- Purpose: the rearmost edge of a driverless forklift, which meets an obstacle before the doors and their fittings do.
- It joins a steel bumper 88 high. Datum: the bumper's outer face, at mid-width and at its lower edge.
- The bumper's face is flat to 688 either side, then bends forward.
- The door face is 1,385 wide and lies 15 behind the datum face, and a plugged-in service lead reaches 83 behind the datum face.
- A safety scanner looks out just above the bumper's upper edge; nothing may rise into its view.
- The truck pivots about a point 1,485 ahead of the datum, and its tail must stay within a radius of 1,900.
- Worst push: 9.9 kN, horizontal, from the drive wheel at peak torque.
- Wet floors, washed often.
- Needed: 40 a year.

A flat plate lying level takes a horizontal push in its own plane, where it is stiff, and stays far below the scanner's view. I cut it from 8 mm S235 by laser and weld it to the bumper, 32 above the lower edge. The two are painted together.

It reaches 100 behind the bumper, 17 beyond the service lead. Its root is 1,386 wide, 0.5 past the doors at each end. The weld ends 3 mm before the bumper's bends, 8 short of each end of the root. The sides run straight back for 20, then in to 600 either side of the middle. Left sharp, the outer corner would lie at √(1,585² + 600²) = 1,695 from the pivot, well within the 1,900 allowed. A square plate of full width would swing to 1,730 and catch more in a turn.

Both outer corners are rounded to 60, so the tail slides off a rack post instead of hooking it.

The wide root and the straight sides cover the doors' outer edges, where the lip stands 5 behind the door face. With a root of 1,370 and sides straight for only 12, its ends would stop 3 short of that face, and a post that catches no more than the outer 10 mm of a door would strike the door first.

The model, in CadQuery:

```python
"""Bumper lip.

x runs rearward, and the bumper's outer face is at x = 1645. z = 0 is the lip's underside, 32 above the bumper's lower edge.
"""

import cadquery as cq

HALF_WIDTH = 715  # over the side panels
SKIN = 3
SIDE_T = 12
INSIDE = HALF_WIDTH - SKIN - SIDE_T  # inner faces of the frame sides
BUMPER_X = 1645
BUMPER_T = 8
LIP_X = 1745
LIP_HALF = 600
ROOT_HALF = INSIDE - 7  # 0.5 outside the doors' edges
ROOT_DEPTH = 20  # the sides run straight to 5 behind the door face


def symmetric(half):
    """An outline from its half on the +y side."""
    return half + [(x, -y) for x, y in reversed(half)]


lip = (
    cq.Workplane("XY")
    .polyline(symmetric([(BUMPER_X, ROOT_HALF), (BUMPER_X + ROOT_DEPTH, ROOT_HALF), (LIP_X, LIP_HALF)]))
    .close()
    .extrude(BUMPER_T)
    .edges("|Z")
    .edges(">X")
    .fillet(60)
)

result = lip
```
